Marketing wants one bright line of colour on the binocular, round the focus wheel, and it must not wear off under fingers, sunscreen and years of sun. 50,000 a year.

The wheel has a plastic core, 28.4 mm across where this part sits, with a 31.5 mm flange in front. A rubber grip, 31.6 mm across, covers the rest of the core and ends 1.6 mm behind that flange. This part fills the gap and turns with the wheel. It slides on from the rear, before the grip. The wheel turns in a 32.8 mm hollow in the armour and must not rub. No drive torque passes through here.

Paint on a rim that fingers rub all day would wear through. Aluminium can be anodised and dyed, which puts the colour into a hard layer of the metal itself, so this is a plain ring of 6061, turned, tumbled and anodised orange. Sun bleaches many such dyes, so the orange must be a lightfast one, and the layer sealed after dyeing to keep the dye in and sunscreen out.

It is 1.6 mm wide and fills the gap between grip and flange. The outside is 32 mm: it stands 0.2 mm proud of the rubber, enough to show as a crisp line, and still clears the armour by 0.4 mm. The 28.55 mm bore leaves 0.15 mm on the core's diameter for glue. As the ring carries no torque, it needs no key.

The model, in OpenSCAD:

```openscad
// Trim ring. Y runs forward along the wheel's axis, from a zero 50 mm behind the rear face of the core's flange.

$fn = 96;

TRIM_REAR = 48.4;
TRIM_FRONT = 50;
TRIM_D = 32;
TRIM_BORE = 28.55;

module trim_ring() {
    translate([0, TRIM_REAR, 0])
        rotate([-90, 0, 0])
            linear_extrude(height = TRIM_FRONT - TRIM_REAR)
                difference() {
                    circle(d = TRIM_D);
                    circle(d = TRIM_BORE);
                }
}

trim_ring();
```
